- What it does: a removable spill tub lies on the floor of a cargo room. This seal closes the gap to the walls, so that liquid running down them ends in the tub.
- Datum: the tub's rim, 596 mm wide and 474 mm deep, with a flat border of about 14 mm
- Walls: smooth stainless sheet, 4 mm beyond the rim at both sides and at the back; inside corners of 2 mm radius; the frame that carries them is welded to within 1 mm
- Front: doors close just ahead of the rim, and nothing may stand out there.
- Motion: the tub is pulled out forward by hand for washing and pushed back, with the seal on it.
- Contact with medicines, water and disinfectant
- Quantity: 300 a year

The seal has to bridge 4 mm on three sides and still slide, so I use a flat lip rather than a hollow profile. EPDM stands up to water and disinfectants. The lip is 1 mm thick: at 2 mm it would be too stiff to slide by hand, as the sum at the end shows.

It is one closed frame, laser cut from sheet, so no joint at a corner can leak. It laps 9 mm onto the rim, where it is bonded, within the 14 mm border. At the sides and the back it reaches 5.5 mm past the rim, which presses it 1.5 mm against each wall. Its outer corners have a 3.5 mm radius, the walls' 2 mm plus the same 1.5 mm, so they touch all the way round.

At the front it ends flush with the rim and leaves the doors free. The overall size is 607 x 479.5 mm.

Drag and the frame's error set the lip's thickness and press. In EPDM of 60 Shore A (about 3.6 N/mm²) a lip 2 mm thick with 0.5 mm of press would give way only at π² x 3.6 x 0.667 / (4 x 4.5²) = 0.29 N per mm of length. The two sides, 957 mm together, would press with 280 N, and at a friction of 0.7 they would drag with nearly 200 N, too much for a tub that is pulled out by hand. And where the frame makes the room 1 mm wider, it measures 605 mm, as such a seal would, and no press would be left at the sides.

The lip 1 mm thick with 1.5 mm of press gives way at π² x 3.6 x 0.0833 / (4 x 5.5²) = 0.024 N per mm. Its two sides, 959 mm together, press with 23 N and drag with about 16 N, and it keeps 1 mm of press at each side in the wider room.

The part in OpenSCAD (millimetres):

```openscad
// Bonded on the tub's rim; it wipes the liner on three sides, so that what runs down the walls ends in the tub.

$fn = 96;

TUBE = 25;
FRAME_X0 = -264;
FRAME_Y = 328;
ROOM_X0 = FRAME_X0 + TUBE;
ROOM_Y = FRAME_Y - TUBE;
LINER_T = 1;
TUB_X0 = ROOM_X0 + 5;
TUB_X1 = 240;
TUB_Y = 298;
TUB_SEAL_T = 1;
TUB_SEAL_LAP = 9;
TUB_SEAL_PRESS = 1.5;  // thin enough to slide by hand; the press allows for a room 1 mm wider
HINGE_Y = ROOM_Y - LINER_T;
TUB_W = TUB_X1 - TUB_X0;
eps = 0.01;

module rounded_rectangle(width, height, r) {
    offset(r = r)
        square([width - 2 * r, height - 2 * r], center = true);
}

module tub_outline(inset = 0) {
    rounded_rectangle(TUB_W - 2 * inset, 2 * (TUB_Y - inset), 4);
}

module tub_seal() {
    width = TUB_X1 - ROOM_X0 - LINER_T + TUB_SEAL_PRESS;

    difference() {
        linear_extrude(height = TUB_SEAL_T)
            translate([TUB_W / 2 - width / 2, 0])
                rounded_rectangle(width, 2 * (HINGE_Y + TUB_SEAL_PRESS), 2 * LINER_T + TUB_SEAL_PRESS);
        translate([0, 0, -eps])
            linear_extrude(height = TUB_SEAL_T + 2 * eps)
                tub_outline(TUB_SEAL_LAP);
    }
}

tub_seal();
```
